This half closes the 8 bar chamber of a small rotary air drive and carries its rear bearing; 8,000 are needed a year, for use indoors at 0 to 60 °C. Measured from the joint face and the shaft's axis, it holds half of a 36 mm bore to an end wall at 13.3 mm, a 17 x 3 mm shaft seal behind that wall, a 16 x 5 mm bearing ending at 21.9 mm, two 4 mm pins at radius 12.4 mm and ±80°, reaching 16 mm deep, and an M5 air port at 16°, 5 mm from the joint. The front half meets it with an O-ring of 39.5 mm mean diameter, four M4 x 25 screws at 45° and every 90° on a 46.5 mm circle, and two 3 mm dowels at 90° and 270° on that circle, while a stop ring with a 22 mm bore sits at 22 mm on M3 screws at 0°, 120° and 240° on a 36 mm circle and a lever turns from 28 mm outward.

Bearing, seal and chamber must share one axis, so their bores step down outward from the joint: 36, 17, 16 and a 13.5 mm shoulder. One turning set-up cuts them all. The rest is die-cast A380, which pays at 8,000 a year.

- The chamber's mouth opens by 0.3 mm over 3 mm to lead the moving seals in, and its corner has a 1.5 mm radius they can follow.
- Cored pockets 3.8 mm wide in the joint face leave about 3 mm of wall round the chamber and keep sections even.
- Air pushes the halves apart with 0.8 × π/4 × 39.5² = 980 N, or 245 N a screw. The heads sit in counterbores, clear of the ring.
- A 21.96 mm collar, 3.5 mm high, centres the ring. Three lugs carry it 2.7 mm above the end face.
- The port has a flat 8.4 mm seat for a sealing washer and a 2.5 mm passage.

The part in CadQuery (millimetres):

```python
"""Rear housing."""

from math import cos, radians, sin, tan
import cadquery as cq

HOUSING_D, BARREL_L, HALF_L = 56, 19.3, 22
BARREL_ROUND, SEAM_CHAMFER, CHAMFER = 0.6, 0.25, 0.3
PAD_R = 28.7
PAD_W = 25.5
PAD_ROUND = 0.4
PAD_CHAMFER = 0.4
CAST_DRAFT, CORE_DRAFT, CORE_ROUND, ROOT_ROUND = 1, 3, 0.8, 0.5
COLLAR_D, COLLAR_PLAY = 22, 0.04                    # centring collars, f8
REAR_TOP = 25.5
LUG_ANGLES = (0, 120, 240)                          # the pad is the first of three lugs
RING_PCD, RING_LUG_W, RING_TAP_DEPTH = 36, 7, 5     # three M3 threads for the stop ring
DOWEL_D = 3
DOWEL_ANGLES = (90, 270)
DOWEL_PLAY = 0.03
DOWEL_DEPTH, DOWEL_DRILL, DOWEL_DRILL_DEPTH = 6, 2.8, 6.8
POCKET_R, POCKET_W = 23.2, 3.8                      # cored pockets in the joint face: from, to, depth
REAR_POCKETS = ((-30, 0, 12), (60, 78, 12), (102, 120, 12), (150, 210, 12), (240, 258, 12), (282, 300, 12))
RELIEF_Y, RELIEF_FROM, RELIEF_TO, RELIEF_W, RELIEF_FLOOR = 6.4, 12.8, 21.5, 5.4, 15.5    # cored pockets in the pad's end
WELL_D, WELL_FLOOR, PORT_WELL_FLOOR = 4.6, 15.3, 9.5                                   # cored wells in the end face
REAR_WELLS = [(POCKET_R, a) for a in DOWEL_ANGLES]
SCREW_PCD, SCREW_ANGLES = 46.5, (45, 135, 225, 315)                # four M4 housing screws
SCREW_SEAT = 14.5
PORT_Z, PORT_ANGLE, PORT_SEAT_R, PORT_SEAT_D = 5, 16, 28.2, 8.4    # M5 x 0.8 ports with a flat seat
PORT_DEPTH, PASSAGE_D = 5.3, 2.5
BORE_D = 36
CHAMBER_L = 26.6
MOUTH_LEAD, CORNER_R = (0.3, 3), 1.5                # lead-in of each half and the chamber's corner; the seals follow both
SEAL_D = 17
SEAT_DEPTH, SEAT_LEAD = 3.3, (0.15, 0.5)            # its seat, to DIN 3760
BEARING_D, BEARING_W, BEARING_Z = 16, 5, 16.9       # ball bearing 688, shielded, clearance C3
BEARING_PRESS = 0.015                               # seats N7; the journals are h5, a push fit
LIP_D = 13.5                                        # shoulder behind the outer ring
WING_R = 16
PIN_R = 12.4
PIN_ANGLES = (80, 280)
PIN_HOLE_D = 4.1
PIN_HOLE_DEPTH = 2.9
PITCH = {3: 0.5, 4: 0.7, 5: 0.8}
TAP_DRILL = {3: 2.5, 4: 3.3, 5: 4.2}
CLEAR = {3: 3.4, 4: 4.3}
COUNTERBORE = {4: 7.4}
DRILL_POINT = 118
WALL_Z = CHAMBER_L / 2


def slope(angle):
    return tan(radians(angle))


def polar(r, angle):
    return r * cos(radians(angle)), r * sin(radians(angle))


def on_circle(d, angles):
    return [polar(d / 2, a) for a in angles]


def point_length(d):
    """How far a drill's point stands ahead of its full diameter."""
    return d / 2 / slope(DRILL_POINT / 2)


def drill_depth(m, thread_depth):
    """How deep the tap drill's full diameter goes under a blind thread."""
    return thread_depth + 1.6 * PITCH[m]


def turned(*points, angle=360):
    """The solid of revolution about Z of an outline of (radius, z) corners."""
    return cq.Workplane("XZ").polyline(points).close().revolve(angle, (0, 0, 0), (0, 1, 0))


def drilled_hole(d, depth):
    """A blind hole that ends in the drill's point, down from z = 0."""
    return turned((0, 0), (0, -depth - point_length(d)), (d / 2, -depth), (d / 2, 0))


def tapped_hole(m, depth):
    """A blind thread over its tap drill, down from z = 0."""
    thread = turned((0, 0), (0, -depth), (m / 2, -depth), (m / 2, 0))
    return thread.union(drilled_hole(TAP_DRILL[m], drill_depth(m, depth)))


def lead_in(d):
    return turned((0, 0), (0, -d / 2 - CHAMFER), (d / 2 + CHAMFER, 0))


def dowel_hole(d):
    """Reamed to d over a smaller drilling, down from z = 0."""
    reamed = turned((0, 0), (0, -DOWEL_DEPTH), (d / 2, -DOWEL_DEPTH), (d / 2, 0))
    return reamed.union(drilled_hole(DOWEL_DRILL, DOWEL_DRILL_DEPTH)).union(lead_in(d))


def cored_hole(d, depth):
    """A cast hole with draft and a rounded bottom, down from z = 0."""
    pin = turned((0, 0), (0, -depth), (d / 2 - depth * slope(CORE_DRAFT), -depth), (d / 2, 0))
    return pin.faces("<Z").edges().fillet(CORE_ROUND)


def cored_pocket(start, end, depth):
    """A cast slot along an arc, with draft and a rounded bottom, up from z = 0."""
    wide, narrow = POCKET_W / 2, POCKET_W / 2 - depth * slope(CORE_DRAFT)
    origin, up = (0, 0, 0), (0, 0, 1)
    channel = turned(
        (POCKET_R - wide, 0), (POCKET_R + wide, 0), (POCKET_R + narrow, depth), (POCKET_R - narrow, depth),
        angle=end - start,
    ).rotate(origin, up, start)
    # half a cone closes each end
    tip = turned((0, 0), (wide, 0), (narrow, depth), (0, depth), angle=180)
    first = tip.rotate(origin, up, 180).translate((POCKET_R, 0, 0)).rotate(origin, up, start)
    last = tip.translate((POCKET_R, 0, 0)).rotate(origin, up, end)
    return channel.union(first).union(last).faces(">Z").edges().fillet(CORE_ROUND)


def placed(tool, plane, points):
    """Copies of a tool at points of a plane."""
    return cq.Workplane(plane).pushPoints(points).eachpoint(lambda loc: tool.val().moved(loc), True)


JOINT_FACE = cq.Plane(origin=(0, 0, 0), xDir=(1, 0, 0), normal=(0, 0, -1))
PIN_FACE = cq.Plane(origin=(0, 0, WALL_Z), xDir=(1, 0, 0), normal=(0, 0, -1))
END_FACE = cq.Plane(origin=(0, 0, HALF_L), xDir=(1, 0, 0), normal=(0, 0, 1))
PORT_SEAT = cq.Plane(origin=(*polar(PORT_SEAT_R, PORT_ANGLE), PORT_Z), xDir=(*polar(1, PORT_ANGLE + 90), 0), normal=(*polar(1, PORT_ANGLE), 0))


def housing_body(lug_pcd, lug_w, pockets, wells):
    """The outer shape of a half with its cored pockets: barrel, port pad and lugs."""
    # port pad, which runs on over the end face and round the bearing
    body = (
        cq.Workplane("XY")
        .center(PAD_R / 2, 0)
        .slot2D(PAD_R + PAD_W, PAD_W)
        .extrude(HALF_L, taper=CAST_DRAFT)
        .intersect(turned((0, 0), (PAD_R, 0), (PAD_R - HALF_L * slope(CAST_DRAFT), HALF_L), (0, HALF_L)))
    )
    body = (
        body.edges()
        .filter(lambda e: e.Center().x > PAD_R / 2 and abs(e.Center().y) > 1 and e.BoundingBox().zlen > 1)
        .fillet(PAD_ROUND)
    )
    # barrel
    barrel = turned((0, 0), (HOUSING_D / 2, 0), (HOUSING_D / 2 - BARREL_L * slope(CAST_DRAFT), BARREL_L), (0, BARREL_L))
    body = body.union(barrel.faces(">Z").edges().fillet(BARREL_ROUND))
    # the two lower lugs
    for angle in LUG_ANGLES[1:]:
        lug = (
            cq.Workplane("XY", origin=(0, 0, BARREL_L))
            .pushPoints([polar(lug_pcd * 3 / 8, angle)])
            .slot2D(lug_pcd / 4 + lug_w, lug_w, angle)
            .extrude(HALF_L - BARREL_L, taper=CORE_DRAFT)
        )
        body = body.union(lug)

    def at_root(edge):
        middle = edge.positionAt(0.5)
        return abs(middle.z - BARREL_L) < 0.01 and (middle - cq.Vector(0, 0, BARREL_L)).Length < HOUSING_D / 2 - 1.2

    body = body.edges().filter(at_root).fillet(ROOT_ROUND)
    # pockets that keep the walls even
    for start, end, depth in pockets:
        body = body.cut(cored_pocket(start, end, depth))
    for side in (1, -1):
        pocket = (
            cq.Workplane(JOINT_FACE)
            .workplane(offset=-HALF_L)
            .pushPoints([((RELIEF_FROM + RELIEF_TO) / 2, side * RELIEF_Y)])
            .slot2D(RELIEF_TO - RELIEF_FROM + RELIEF_W, RELIEF_W)
            .extrude(HALF_L - RELIEF_FLOOR, taper=CORE_DRAFT)
        )
        body = body.cut(pocket.faces("<Z").edges().fillet(CORE_ROUND))
    port_well = cored_hole(WELL_D - 0.2, RELIEF_FLOOR + CORE_ROUND - PORT_WELL_FLOOR)
    body = body.cut(port_well.translate((RELIEF_TO, RELIEF_Y, RELIEF_FLOOR + CORE_ROUND)))
    return body.cut(placed(cored_hole(WELL_D, HALF_L - WELL_FLOOR), END_FACE, [polar(*well) for well in wells]))


def rear_body():
    return housing_body(RING_PCD, RING_LUG_W, REAR_POCKETS, REAR_WELLS)


def housing_bore(top):
    """Lead-in, chamber, seal seat, bearing seat and shoulder, as (radius, z) from the joint face outward.
    The third point is the chamber's corner, which is rounded."""
    bore, seal = BORE_D / 2, SEAL_D / 2
    seal_z, seat_z, seat_r = WALL_Z + SEAT_DEPTH, BEARING_Z + BEARING_W, (BEARING_D - BEARING_PRESS) / 2
    return [(bore + MOUTH_LEAD[0], 0), (bore, MOUTH_LEAD[1]), (bore, WALL_Z),
            (seal + SEAT_LEAD[0], WALL_Z), (seal, WALL_Z + SEAT_LEAD[1]), (seal, seal_z),
            (seat_r + CHAMFER / 2, seal_z), (seat_r, seal_z + CHAMFER), (seat_r, seat_z),
            (LIP_D / 2, seat_z), (LIP_D / 2, top)]


def seam_wedge(r):
    return turned((r - SEAM_CHAMFER, 0), (r + SEAM_CHAMFER, 0), (r + SEAM_CHAMFER, 2 * SEAM_CHAMFER))


def housing_half(body, top):
    """What is machined alike in both halves; top is the collar's end."""
    collar_r, rim_r = (COLLAR_D - COLLAR_PLAY) / 2, PAD_R - HALF_L * slope(CAST_DRAFT)
    half = body.union(turned((0, HALF_L), (collar_r, HALF_L), (collar_r, top - CHAMFER), (collar_r - CHAMFER, top), (0, top)))
    half = half.cut(turned((rim_r - PAD_CHAMFER, HALF_L), (rim_r + PAD_CHAMFER, HALF_L - 2 * PAD_CHAMFER), (rim_r + PAD_CHAMFER, HALF_L)))
    # the chamfer that makes the seam
    half = half.cut(seam_wedge(PAD_R))
    half = half.cut(seam_wedge(HOUSING_D / 2).cut(cq.Workplane("XY").box(PAD_R, PAD_W, 1, centered=(False, True, False))))
    bore = (
        turned((0, 0), *housing_bore(top), (0, top))
        .edges()
        .filter(lambda e: e.geomType() == "CIRCLE" and e.radius() > SEAL_D and e.Center().z > WALL_Z - 0.1)
        .fillet(CORNER_R)
    )
    half = half.cut(bore)
    # blind holes for the two 4 mm pins
    pin_hole = drilled_hole(PIN_HOLE_D, PIN_HOLE_DEPTH).union(lead_in(PIN_HOLE_D))
    half = half.cut(placed(pin_hole, PIN_FACE, on_circle(2 * PIN_R, PIN_ANGLES)))
    # air port
    half = half.cut(cq.Workplane(PORT_SEAT).circle(PORT_SEAT_D / 2).extrude(2))
    half = half.cut(placed(tapped_hole(5, PORT_DEPTH), PORT_SEAT, [(0, 0)]))
    return half.cut(cq.Workplane(PORT_SEAT).circle(PASSAGE_D / 2).extrude(-(PORT_SEAT_R - WING_R)))


rear = housing_half(rear_body(), REAR_TOP)
rear = (
    rear.copyWorkplane(cq.Workplane(END_FACE))
    .pushPoints(on_circle(SCREW_PCD, SCREW_ANGLES))
    .cboreHole(CLEAR[4], COUNTERBORE[4], HALF_L - SCREW_SEAT)
)
rear = rear.cut(placed(dowel_hole(DOWEL_D + DOWEL_PLAY), JOINT_FACE, on_circle(SCREW_PCD, DOWEL_ANGLES)))
rear = rear.cut(placed(tapped_hole(3, RING_TAP_DEPTH), END_FACE, on_circle(RING_PCD, LUG_ANGLES)))

result = rear
```
